- One of two cheeks that hold a cage gripper's beam on its lift carriage and let it pitch 5 degrees each way.
- Datum: the pitch pin's axis. All sizes in mm.
- The pin turns in a flanged bush, 22 outside, with a 3 mm flange on the cheek's inner face. The beam between the cheeks is 63 wide; inner faces are 70 apart.
- A 10 mm stop pin, fixed in the beam 45 behind the datum, limits the pitch.
- The carriage plate is upright, 10 thick. Its rear face is 34.5 ahead, and it runs from 24 below to 124 above.
- A cross-piece under both cheeks bears the pitch springs: axes 75 behind, seats 32 below.
- Proof load: 1,000 N down on the beam, 320 behind the pin, shared by the pair.
- 120 a year.

The proof load bends each cheek where it meets the carriage: 500 N × 354.5 mm = 177 N m. An 83 mm high joint in 10 mm plate sees about 15 MPa, so thickness is set less by strength than by the bush, which needs a seat.

S235 plate is laser-cut and welded on. A 30 mm tab enters the carriage plate to place it. The 22 mm bush seats of both cheeks are reamed in line after welding, because heat would pull finished bores apart.

The pitch stop is simply a larger hole: 10 + 2 × 45 × sin 5° = 17.8 mm. At proof load the stop pin presses there with 320/45 × 500 = 3.6 kN per cheek, with 23 mm of plate below the hole.

The lower edge runs flat at 32 mm below the pin to carry the cross-piece. The top slopes down to the rear, where the bending moment fades. Zinc plating follows, with the seats masked.

CAD program (build123d, mm):

```python
"""Carriage lug, drawn with x forward and y up. The pitch pin's axis, the brief's datum, lies at x = -255, y = 172."""

import math
from build123d import *

PLATE = 10
BULK_X = -172
TAB_L = 30
BUSH_16 = (16, 22, 16, 28, 3)
LIFT_T = 12
LIFT_FACE = BULK_X - LIFT_T
RAIL_STACK = 28
SKIM = 0.5
SEAT_DEEP = 1
CARRIAGE_X = LIFT_FACE + SEAT_DEEP - RAIL_STACK + SKIM
CARRIAGE_Z = (148, 296)
CARRIAGE_REAR = CARRIAGE_X - PLATE
PITCH_X = -255
PITCH_Z = 172
PITCH_SWING = 5
LUG_X = -345
LUG_Z = 140
LUG_TOP = 235
STOP_PIN_ARM = 45
STOP_PIN_D = 10
STOP_PIN_HOLE = round(STOP_PIN_D + 2 * STOP_PIN_ARM * math.sin(math.radians(PITCH_SWING)), 1)
CUT = Mode.SUBTRACT


def patch(x0, x1, y0, y1, radius=0, mode=Mode.ADD):
    """A rectangle in the open sketch."""
    with Locations(((x0 + x1) / 2, (y0 + y1) / 2)):
        if radius:
            RectangleRounded(abs(x1 - x0), abs(y1 - y0), radius, mode=mode)
        else:
            Rectangle(abs(x1 - x0), abs(y1 - y0), mode=mode)


def holes(d, places):
    """Round holes in the open sketch."""
    with Locations(*places):
        Circle(d / 2, mode=CUT)


def outline(*corners):
    """A sketch through the corners (x, y) or (x, y, radius)."""
    with BuildSketch() as sketch:
        with BuildLine():
            Polyline(*[c[:2] for c in corners], close=True)
        make_face()
        for x, y, radius in (c for c in corners if len(c) == 3):
            fillet(sketch.vertices().sort_by_distance((x, y, 0))[0], radius)
    face = sketch.face()
    return face if face.normal_at().Z > 0 else -face


with BuildPart() as lug:
    with BuildSketch():
        add(outline((PITCH_X, LUG_Z, 30), (CARRIAGE_REAR, CARRIAGE_Z[0] + 4), (CARRIAGE_REAR, LUG_TOP), (CARRIAGE_REAR - 20, LUG_TOP, 10), (LUG_X, PITCH_Z + 8, 10), (LUG_X, LUG_Z)))
        patch(CARRIAGE_REAR, CARRIAGE_X - 3, PITCH_Z + 12 - TAB_L / 2, PITCH_Z + 12 + TAB_L / 2)
        holes(BUSH_16[1], [(PITCH_X, PITCH_Z)])
        holes(STOP_PIN_HOLE, [(PITCH_X - STOP_PIN_ARM, PITCH_Z)])
    extrude(amount=PLATE)

result = lug.part
```
